This cover closes the front of a gas-tight sensor pod and holds its two windows. The pod's body is a straight-sided oval, 188 × 108 outside, with a mouth of 184 × 104, 10.5 deep. A 147 × 3.5 O-ring seals between them.

Measured from the oval's centre, y up, the sensors need a clear 72 mm at y 42 and 50 mm at y −46. Their discs, 79.7 and 57.7 across and 12 thick, are glued in gas-tight from behind and backed by a 2 mm plate. From behind, too, come two M5 tie rods at x ±35, y 10, and two M4 screws at x ±34, y −24 for the plate and the 1.5 kg sensor carrier. Nitrogen inside can reach 60 kPa, which pushes the cover with 1 kN. No thread may leak. Outdoors; 120 a year.

Windows, seal and threads all have to agree in one piece, so I mill it from 304 plate in two set-ups and polish it.

A 6 mm face with the body's outline stops on the tube's end. Behind it a spigot of 183.8 × 103.8 enters by 10. Its groove starts 3 from the shoulder, 4.5 wide and 2.6 deep. With 0.1 of play the cord is squeezed from 3.5 to 2.7, a generous amount, because the body's flat sides bulge under pressure.

The discs sit in pockets of 80 and 58, 12 deep, against a lip 4 thick. That leaves 0.15 all round for the glue, which is their only seal. Pressure pushes them onto that lip, not off it. The outer edges of the openings are chamfered by 1.5.

All four threads are blind. In 16 mm of metal the deepest drill point still leaves almost 2 mm, so none can leak. The rods share the 1 kN, 500 N each, which is little for M5.

CAD program (CadQuery, mm):

```python
"""Pod front."""

import math
import cadquery as cq

POD_W = 108
POD_H = 188
POD_WALL = 3
WINDOWS = [(42, 72), (-46, 50)]  # height over the oval's centre, clear diameter
PITCH = {3: 0.5, 4: 0.7, 5: 0.8, 6: 1.0, 8: 1.25, 10: 1.5, 12: 1.75, 20: 1.5, 32: 1.5}
TAP_DEPTH = {3: 7.5, 4: 11, 5: 12, 6: 13, 8: 16, 10: 24, 12: 23}
RING_GROOVES = {2: (2.65, 1.6), 2.5: (3.15, 2), 3.5: (4.5, 2.7), 5: (6, 3.9)}  # by the O-ring's cord: width, depth


def tan(angle):
    return math.tan(math.radians(angle))


def grid(xs, ys):
    return [(x, y) for x in xs for y in ys]


def both(value, middle=0):
    return (middle - value, middle + value)


def turned(section):
    """Revolves a section about Z. A corner is (diameter, z)."""
    points = [(d / 2, z) for d, z in section]
    return cq.Workplane("XZ").polyline(points).close().revolve(360, (0, 0), (0, 1))


def core(m):
    """The tap drill of a metric thread."""
    return round(m - PITCH[m] + 0.001, 1)


def tapped(body, z, points, m, depth=None):
    """Blind threads, up from a height: drilled three pitches deeper than they are tapped."""
    d, depth = core(m), depth or TAP_DEPTH[m]
    floor = depth + 3 * PITCH[m]
    tool = turned([(0, 0), (m, 0), (m, depth), (d, depth), (d, floor), (0, floor + d / 2 / tan(59))])
    for x, y in points:
        body = body.cut(tool.translate((x, y, z)))
    return body


FRONT_T = 6
SPIGOT_L = 10
SPIGOT_PLAY = 0.1
MOUTH_CUT = 1
MOUTH = tuple(size - 2 * (POD_WALL - MOUTH_CUT) for size in (POD_H, POD_W))
SPIGOT = tuple(size - 2 * SPIGOT_PLAY for size in MOUTH)
POD_CORD = 3.5  # a thick cord, which follows the body's flat sides as the nitrogen bulges them
POD_GROOVE = (3, RING_GROOVES[POD_CORD][0], RING_GROOVES[POD_CORD][1] - SPIGOT_PLAY)  # from the shoulder, width and depth
POD_EDGES = (2.5, 6)
WINDOW_EDGE = 1.5
SPIGOT_LEAD = 0.8
GLASS_T = 12
GLASS_LAP = 4
SLIDE_BOLTS = grid(both(34), [-24])
TIE_RODS = grid(both(35), [10])
TIE_THREAD_L = 10


def pod_spigot(shoulder):
    start, width, depth = POD_GROOVE
    groove = (
        cq.Workplane("XY")
        .workplane(offset=-shoulder - start)
        .slot2D(*SPIGOT, 90)
        .slot2D(SPIGOT[0] - 2 * depth, SPIGOT[1] - 2 * depth, 90)
        .extrude(-width)
    )
    return (
        cq.Workplane("XY")
        .workplane(offset=-shoulder)
        .slot2D(*SPIGOT, 90)
        .extrude(-SPIGOT_L)
        .faces("<Z")
        .edges()
        .chamfer(SPIGOT_LEAD)
        .cut(groove)
    )


def make_pod_front():
    part = (
        cq.Workplane("XY")
        .slot2D(POD_H, POD_W, 90)
        .extrude(-FRONT_T)
        .faces(">Z")
        .edges()
        .chamfer(POD_EDGES[0])
        .union(pod_spigot(FRONT_T))
    )
    inside = -FRONT_T - SPIGOT_L
    for y, d in WINDOWS:
        window = turned([
            (0, 0),
            (d + 2 * WINDOW_EDGE, 0),
            (d, -WINDOW_EDGE),
            (d, inside + GLASS_T),
            (d + 2 * GLASS_LAP, inside + GLASS_T),
            (d + 2 * GLASS_LAP, inside),
            (0, inside),
        ])
        part = part.cut(window.translate((0, y, 0)))
    part = tapped(part, inside, SLIDE_BOLTS, 4)
    return tapped(part, inside, TIE_RODS, 5, TIE_THREAD_L)


result = make_pod_front()
```
